A palm-sized indoor drone stands on four feet, one under each motor pod. Design the foot; 800,000 a year.

Datum is the flat sole of the pod. The foot goes into a round hole, 1.4 mm in diameter, through a plastic floor 1.05 mm thick. Above that floor is a chamber 1.35 mm high, closed by the end of the motor. Motor leads cross it and need the upper 0.55 mm.

The lowest ribs of the drone's belly hang 0.5 mm below the sole and must stay off the ground. Each foot carries 0.09 N standing and 2.2 N in a hard landing, on wood, tile or carpet. It shouldn't slide or mark the floor. It is pushed in by hand from below, without glue, before the motor goes in.

Grip and a push fit without glue both point to rubber, moulded in one piece with its own barb.

The pad is 1.0 mm high, which lifts the belly ribs 0.5 mm off a flat floor. It is 2.4 mm across at the top, so it bears on the sole all round the hole, and its lower edge is rounded by 0.5 mm.

The stem matches the hole at 1.4 mm and is as long as the floor is thick, 1.05 mm. Above it a barb of 1.9 mm overlaps the hole's edge by 0.25 mm all round. The barb tapers to 1.0 mm at its tip to enter the hole, and is 0.8 mm high, which leaves the leads their 0.55 mm.

The mould parts at the shoulder between pad and stem. The barb is an undercut there, but soft rubber strips out of it, so no slide is needed.

CAD program (CadQuery, mm):

```python
"""Rubber foot."""

import cadquery as cq

FOOT_FLOOR = 1.05
PAD_D = 2.4
PAD_H = 1.0
STEM_D = 1.4
STEM_BARB = 1.9

foot = (
    cq.Workplane("XZ")
    .polyline([
        (0, -PAD_H),
        (PAD_D / 2 - 0.1, -PAD_H),
        (PAD_D / 2, 0),
        (STEM_D / 2, 0),
        (STEM_D / 2, FOOT_FLOOR),
        (STEM_BARB / 2, FOOT_FLOOR),
        (STEM_D / 2 - 0.2, FOOT_FLOOR + 0.8),
        (0, FOOT_FLOOR + 0.8),
    ])
    .close()
    .revolve(360, (0, 0, 0), (0, 1, 0))
    .faces("<Z")
    .edges()
    .fillet(0.5)
)

result = foot
```
